- Outer bearing for a pinion in a powered prosthetic wrist; the inner one is a bush in the motor plate.
- Datum: the wrist's axis and the plate's face (height 0).
- Pinion: axis at 13.5 mm, teeth 8.25 across, from 0.2 to 4.2 high; journal 4.56 above them, up to 6.0, with its end chamfered by 0.2.
- It meshes with a gear of 20.75 across on the wrist's axis, at the same height.
- Room: above, a turning shoulder at 6.2; outside, a wall at radius 19.
- In the plate: two M2 motor screws, 6.5 mm to each side of the pinion's axis, and two 2.5 mm dowels at radius 14.45, 44° to each side, 4.5 proud.
- Load: 456 N on the teeth when the wrist is forced; 52 % of it comes here. 80 rpm, greased for life.
- Needed: 200 a year.

The bearing takes 0.52 x 456 = 237 N. Above the teeth there is room for a roof of only 1.65 mm, too little for a separate bush, so the whole bridge is phosphor bronze and the journal runs straight in it. Over the 1.45 mm that the journal's chamfer leaves, that is 237 / (4.56 x 1.45) = 36 MPa, acceptable for a slow hardened journal.

The shape is an arc between radii 10.7 and 18.2, which clears the gear by 0.3 and the outer wall by 0.8. A tunnel 9 mm wide lets the pinion through with 0.4 to each side. The top is at 6.0, 0.2 under the turning shoulder.

It is milled from bar in two set-ups. Bearing bore and dowel holes are reamed in the same one, because they set the gears' centre distance. The dowels take the side load. The motor's own screws pass through countersunk holes in the legs and clamp bridge and motor together.

The model, in CadQuery:

```python
"""Pinion bridge. The pinion's outer bearing. Two dowels place it, and the motor's screws hold it down.
Here z counts from the wrist's outer face, so the plate's face, height 0 in the brief, lies at -29.2."""

import math
import cadquery as cq

PLATE_FACE = -29.2
SPUR_M = 0.5
SPUR_Z = (14, 40)
SPUR_FACE = 4
SPUR_BACK = -29
HUB_SHOULDER = -23
SPUR_CENTRES = SPUR_M * sum(SPUR_Z) / 2
WRIST_MOTOR_HOLES = (6.5, 5)
PINION_JOURNAL, BRIDGE_R, BRIDGE_ARC, BRIDGE_GAP, BRIDGE_DOWEL = 4.6, (10.7, 18.2), 41, 9, (2.5, 8, 3.5)  # the dowels' diameter, length and depth in the plate


def polar(r, angle, centre=(0, 0)):
    return centre[0] + r * math.cos(math.radians(angle)), centre[1] + r * math.sin(math.radians(angle))


WRIST_MOTOR_SCREWS = [(-SPUR_CENTRES, side * WRIST_MOTOR_HOLES[0]) for side in (-1, 1)]
BRIDGE_DOWELS = [polar(sum(BRIDGE_R) / 2, 180 + side * (BRIDGE_ARC + 3)) for side in (-1, 1)]
BRIDGE_UNDER = SPUR_BACK + SPUR_FACE + 0.15
BRIDGE_TOP = HUB_SHOULDER - 0.2


def bridge_outline():
    inner, outer = BRIDGE_R
    middle, end_r = (inner + outer) / 2, (outer - inner) / 2
    start, end = 180 - BRIDGE_ARC, 180 + BRIDGE_ARC
    return (
        cq.Workplane("XY", origin=(0, 0, PLATE_FACE))
        .moveTo(*polar(outer, start))
        .threePointArc(polar(outer, 180), polar(outer, end))
        .threePointArc(polar(end_r, end + 90, polar(middle, end)), polar(inner, end))
        .threePointArc(polar(inner, 180), polar(inner, start))
        .threePointArc(polar(end_r, start - 90, polar(middle, start)), polar(outer, start))
        .close()
    )


def bridge_tunnel():
    return cq.Workplane("XY", origin=(-SPUR_CENTRES, 0, PLATE_FACE)).box(
        2 * BRIDGE_GAP, BRIDGE_GAP, BRIDGE_UNDER - PLATE_FACE, centered=(True, True, False)
    )


bridge = (
    bridge_outline()
    .extrude(BRIDGE_TOP - PLATE_FACE)
    .cut(bridge_tunnel())
    .faces(">Z")
    .workplane(origin=(0, 0, BRIDGE_TOP))
    .tag("top")
    .pushPoints([(-SPUR_CENTRES, 0)])
    .hole(PINION_JOURNAL)
    .workplaneFromTagged("top")
    .pushPoints(WRIST_MOTOR_SCREWS)
    .cskHole(2.2, 4.5, 90)
    .workplaneFromTagged("top")
    .pushPoints(BRIDGE_DOWELS)
    .hole(BRIDGE_DOWEL[0] + 0.01)
)

result = bridge
```
